Design the removable top of a small robot's head. With the datum on the neck axis at the head's underside, the head is 59 mm wide and 55 mm deep, and its open rim is at z 30. Inside the rim it measures 55.4 x 51.4 mm, and its side walls have shallow grooves 12.6 mm long at z 27.4. A notch 8 mm wide and 1 mm high in the middle of its back rim gives a hold to prise the lid off. A sensor board stands in slots near the front, from y -19.5 to -17.9, with its top edge at z 29; the lid must keep it down. In front of it a face plate fills the head's open front up to the rim, and its flange, 51 mm wide, reaches back to y -24.6. A headband round the seam catches on the lid's sides with four hooks, 8 mm long and 0.5 mm deep, with square tops at z 31.2 and centres at y ±16. The only load is handling by children. The yearly need is 150.

Children's hands, not forces, set the fit here: the lid must snap on without tools and come off for service. It is printed in PLA on its crown, with the lip standing up.

The crown is 1.8 mm thick at z 35 and carries the head's faceted edges. At its four corners a straight-sided hollow would come within 0.42 mm of the facets, about one printed bead, just where a dropped head lands. The hollow's upper corners and edges are therefore bevelled parallel to the outside, which leaves 1.8 mm there too. A lip 4 mm deep and 1.2 mm thick enters the head with 0.2 mm of play. A bead on each side, 12 mm long, reaches 0.4 mm into the head's grooves. Its sloped flanks let the lid snap in and be prised out again.

The lip is left out at the front, where the sensor board and face stand. Two fins at x ±13 come down to 0.2 mm above the board and keep it in its slots. Four grooves in the outer sides take the headband's hooks, each 0.3 mm longer at either end than the hook.

The model, in build123d:

```python
"""Head lid."""

from itertools import product as combinations
from math import sqrt
from build123d import *

WALL = 1.8
SLIP = 0.2
RUN = 0.3
LEAD_IN = 0.4
LIP = 1.2
TORSO_D = 55
HEAD_W, HEAD_H, HEAD_EDGE, HEAD_CORNER = 59, 35, 2.8, 8.4
HEAD = (HEAD_W, TORSO_D, HEAD_H, HEAD_EDGE, HEAD_CORNER)
LID_Z, LID_LIP_H, BEAD, BEAD_L = 30, 4, 0.4, 12
EYE_PITCH, EYE_Z, EYE_PROUD = 26, 19, 4
LID_BEAD_Z = LID_Z - LID_LIP_H + 1.4
HOOK = 0.5
HOOK_L = 8
HOOK_Y = 16
HOOK_Z = LID_Z + 1.2
SENSOR_H = 20
PCB_T = 1.6
CAN_L = 12
SENSOR_Y = -TORSO_D / 2 - EYE_PROUD + CAN_L
CUT = Mode.SUBTRACT
SIDES = (1, -1)


def block(x, y, z, mode=Mode.ADD):
    """A box between two limits on each axis."""
    with Locations((min(x), min(y), min(z))):
        Box(abs(x[1] - x[0]), abs(y[1] - y[0]), abs(z[1] - z[0]), align=Align.MIN, mode=mode)


def about(width, middle=0):
    return middle - width / 2, middle + width / 2


def octagon(width, height, corner):
    with BuildSketch() as outline:
        Rectangle(width, height)
        chamfer(outline.vertices(), corner)
    return outline.sketch


def faceted(width, depth, height, edge, corner, inset=0):
    """The shells' shape: a box with chamfered edges and a facet on each corner, less a wall of inset."""
    with BuildPart() as body:
        with Locations((0, 0, height / 2)):
            Box(width - 2 * inset, depth - 2 * inset, height - 2 * inset)
        chamfer(body.edges(), edge - inset * (2 - sqrt(2)))
        for i, j, k in combinations(SIDES, repeat=3):
            on_facet = (i * (width / 2 - corner - inset * sqrt(3)), j * depth / 2, (1 + k) * height / 2)
            split(bisect_by=Plane(on_facet, z_dir=(i, j, k)), keep=Keep.BOTTOM)
    return body.part


def waist(shell, inset):
    """A shell's plan, less inset all round."""
    width, depth, _, edge, _ = shell
    return octagon(width - 2 * inset, depth - 2 * inset, edge - inset * (2 - sqrt(2)))


def bead(x, z, way, proud):
    """Section of a snap bead that reaches along way through the mating face at x; its long ramp leads."""
    with BuildSketch(Plane.XZ) as outline:
        Polygon((x - way * SLIP, z - proud - SLIP - LEAD_IN), (x + way * proud, z), (x - way * SLIP, z + proud + SLIP), align=None)
    return outline.sketch


def hook(x, z, way, proud):
    """Section of a snap hook that reaches along way through the mating face at x: a ramp below, and a square ledge on top at z."""
    with BuildSketch(Plane.XZ) as outline:
        Polygon((x - way * SLIP, z), (x + way * proud, z), (x + way * proud, z - RUN), (x - way * SLIP, z - RUN - proud - SLIP), align=None)
    return outline.sketch


with BuildPart() as lid:
    add(faceted(*HEAD))
    split(bisect_by=Plane.XY.offset(LID_Z), keep=Keep.TOP)
    extrude(Plane.XY.offset(LID_Z) * waist(HEAD, WALL + SLIP), -LID_LIP_H)
    chamfer(lid.edges().group_by(Axis.Z)[0], RUN)
    block(about(HEAD_W), (-TORSO_D, SENSOR_Y + 2 * PCB_T), (0, LID_Z), CUT)
    with BuildPart(mode=CUT):
        # The hollow is bevelled under the crown's edges and facets, to keep the full wall there
        extrude(Plane.XY.offset(HEAD_H - WALL) * waist(HEAD, WALL + SLIP + LIP), -HEAD_H)
        add(faceted(*HEAD, WALL), mode=Mode.INTERSECT)
    for side in SIDES:
        # A bead for the head, and grooves for the band's hooks
        extrude(bead(side * (HEAD_W / 2 - WALL), LID_BEAD_Z, side, BEAD), BEAD_L / 2, both=True)
        for y in (-HOOK_Y, HOOK_Y):
            extrude(Pos(0, y, 0) * hook(side * HEAD_W / 2, HOOK_Z + SLIP / 2, -side, HOOK + SLIP / 2), HOOK_L / 2 + RUN, both=True, mode=CUT)
        # A fin keeps the sensor down
        block(about(WALL, side * EYE_PITCH / 2), about(6, SENSOR_Y), (EYE_Z + SENSOR_H / 2 + SLIP, HEAD_H - WALL))

result = lid.part
```
